A low sill runs round the front of a 6.4 t driverless platform. It carries bumpers, skirts and a laser scanner, and takes the knock if the vehicle hits something. Twelve a year.

Datum: centre line x = 0, front face y = 0 with y rearward, underside z = 0.

- It joins a cross wall at y = 454 that extends to x = ±1,133, and two upright 12 mm webs at x = ±366 that lap its top by 25.
- Bumpers bear against y = 0 and x = ±1,200. M8 screws from below at (±950, 35), (±320, 35), (±1,165, 200) and (±1,165, 340).
- Skirts stand on top. M6 screws at (±850, 82), (±300, 82), (-1,118, 131), (-1,118, 411), (1,118, 221) and (1,118, 411).
- Scanner on top at (1,160, 40), held from below by two M6 screws 40 apart on the 45° line.
- The skins above have corners of radius 100.
- Bump: 15 kN anywhere along the front. Hands touch the edges.

A bump bends the sill in its own plane, so width counts for more than height. I make it a U of 40 mm plate, 130 wide, whose two legs run back to the cross wall.

The longest free stretch is from a web at 366 to the middle of a leg at 1,135. Fifteen kilonewtons in its middle give 15 × 0.769 / 4 = 2.9 kN m. The section's modulus is 40 × 130² / 6 = 112,700 mm³, so the stress is 26 MPa.

The thickness also lets the M6 threads from above and the M8 threads from below stay blind without meeting. Only the scanner's two holes go through.

The outer corners follow the skins' radius of 100. The inner ones have 120, which leaves plenty of metal where front and leg meet.

S355 plate this thick is flame cut in one piece, with no corner welds. The holes are drilled in a jig, and the cut edges are broken 0.4 mm for the hands.

CAD program (CadQuery, mm):

```python
"""Front sill."""

import math
import cadquery as cq

SIDE = 1200
FRONT = -1595
CORNER = 100
EDGE_BREAK = 0.4  # on cut edges that a hand meets
SILL_T = 40
SILL_W = 130
SKIRT_BACK = 60
SKIRT_CORNER = 30
SCANNER_CORNER = 120
SCANNER_IN = 40  # its axis stands outside both skirts, so that it looks along the end and the flank
BULKHEAD_Y = (505, 1135)
BULKHEAD_T = 12
PITCH = {6: 1, 8: 1.25}
CLEAR = {6: 6.6}


def tapped(points, z, out, m, depth):
    """Cutter for tapped holes that open at height z towards out (1 up, -1 down)."""
    start = cq.Workplane("XY", origin=(0, 0, z))
    thread = start.pushPoints(points).circle(m / 2).extrude(-out * depth)
    core = start.pushPoints(points).circle((m - PITCH[m]) / 2).extrude(-out * (depth + 2 * PITCH[m]))
    return thread.union(core)


SILL_END, SKIRT_X = BULKHEAD_Y[1] + BULKHEAD_T / 2, SIDE - SKIRT_BACK
LENGTH = -FRONT - SILL_END
END_SKIRT_SCREWS = (-850, -300, 300, 850)
SCANNER_SCREW = 20 * math.cos(math.radians(45))  # its blind quarter faces the vehicle
SCANNER_SCREWS = [(SIDE - SCANNER_IN + s * SCANNER_SCREW, SCANNER_IN + s * SCANNER_SCREW) for s in (-1, 1)]
EDGE_SCREW_IN = 35
END_EDGE_SCREWS, SIDE_EDGE_SCREWS, SIDE_EDGE_Y = (-950, -320, 320, 950), (-70, 70), 270
SIDE_SKIRT_L = {-1: 360, 1: 270}
SKIRT_SCREW_IN = 22


def side_skirt_middle(hand):
    return SKIRT_BACK + (SCANNER_CORNER if hand > 0 else SKIRT_CORNER) + 1 + SIDE_SKIRT_L[hand] / 2


skirt_screws = [
    (hand * (SKIRT_X - SKIRT_SCREW_IN), side_skirt_middle(hand) + s * (SIDE_SKIRT_L[hand] / 2 - 40))
    for hand in (-1, 1)
    for s in (-1, 1)
] + [(x, SKIRT_BACK + SKIRT_SCREW_IN) for x in END_SKIRT_SCREWS]

edge_screws = [(x, EDGE_SCREW_IN) for x in END_EDGE_SCREWS] + [
    (hand * (SIDE - EDGE_SCREW_IN), SIDE_EDGE_Y + y) for hand in (-1, 1) for y in SIDE_EDGE_SCREWS
]

opening = (
    cq.Workplane("XY")
    .box(2 * (SIDE - SILL_W), LENGTH - SILL_W, SILL_T, centered=(True, False, False))
    .edges("|Z and <Y")
    .fillet(120)
    .translate((0, SILL_W, 0))
)

sill = (
    cq.Workplane("XY")
    .box(2 * SIDE, LENGTH, SILL_T, centered=(True, False, False))
    .edges("|Z and <Y")
    .fillet(CORNER)
    .cut(opening)
    .faces("<Z or >Z")
    .edges()
    .chamfer(EDGE_BREAK)
)

result = (
    sill
    .cut(tapped(skirt_screws, SILL_T, 1, 6, 12))
    .cut(tapped(edge_screws, 0, -1, 8, 16))
    .cut(cq.Workplane("XY").pushPoints(SCANNER_SCREWS).circle(CLEAR[6] / 2).extrude(SILL_T))
)
```
